Between a motor's hub and the oval cam of a gear reducer, a loose middle piece must pass torque while the two shafts run up to 0.1 mm apart. Take the hub's flange face as zero. Two hub lugs stand 3 mm up from it along one diameter, 7.96 mm wide and out to 20 mm radius, with their flanks straight from 14.7 mm out along the lug; the hub's core between them is 26 mm across. The cam's web begins at 6.5 mm. It has two slots along the other diameter, 8 mm wide, straight out to 20 mm radius, with a 0.7 mm lead-in, in a recess of 48 mm. Peak torque is 6.2 N m and speed 4,800 rpm, so each contact slides back and forth once a turn, in grease. Hub and cam are tempered steel. The yearly number is 3,000.

This is the middle ring of an Oldham coupling, with slots below and lugs above at right angles, so that two straight slides take up an offset in any direction.

Each lug carries about 6.2 / (2 × 0.01775) = 175 N. The pressure stays below 30 MPa, so wear decides and not strength. The ring is turned from C45 tube and milled. It is then hardened to about 50 HRC, above its tempered partners, and ground on the sliding flanks.

It is 40 mm outside and 31 mm in the bore. The slots' flanks thus start 15 mm out, where the hub's lugs are already straight, and the bore clears the core by 2.5 mm. The slots are 3.6 mm deep for 3 mm lugs, so the ring rests on the flange. The upper lugs are 7.96 mm wide and 3 mm high. Their 0.5 mm root rounds disappear in the cam's lead-in.

CAD program (FreeCAD, mm):

```python
"""Coupling insert. Middle ring of the Oldham coupling: slots along x below, lugs along y above. Origin: its lower face."""

import FreeCAD as App
import Part
from FreeCAD import Vector

BREAK = 0.3  # chamfer of small edges
ROOT_R = 0.5  # inside corners of hardened pieces
LUG_W, LUG_H, LUG_PLAY = 8, 3, 0.04
INSERT_D, INSERT_BORE, INSERT_T, INSERT_SLOT_H = 40, 31, 6.5, 3.6


def round_long_edges(box):
    """Box with its four longest edges rounded to ROOT_R."""
    longest = max(e.Length for e in box.Edges)
    return box.makeFillet(ROOT_R, [e for e in box.Edges if e.Length > longest - 0.001])


top = INSERT_T + LUG_H
ring = Part.makeCylinder(INSERT_D / 2, top).cut(Part.makeCylinder(INSERT_BORE / 2, top))
ring = ring.makeChamfer(BREAK, [e for e in ring.Edges if isinstance(e.Curve, Part.Circle)])

slot = round_long_edges(
    Part.makeBox(2 * INSERT_D, LUG_W, 2 * INSERT_SLOT_H, Vector(-INSERT_D, -LUG_W / 2, -INSERT_SLOT_H))
)

lug_side = (LUG_W - LUG_PLAY) / 2
beside_lugs = [
    round_long_edges(Part.makeBox(INSERT_D, 2 * INSERT_D, 2 * LUG_H, Vector(x, -INSERT_D, INSERT_T)))
    for x in (-lug_side - INSERT_D, lug_side)
]

ring = ring.cut(slot)
for side in beside_lugs:
    ring = ring.cut(side)

result = ring
Part.show(result)
```
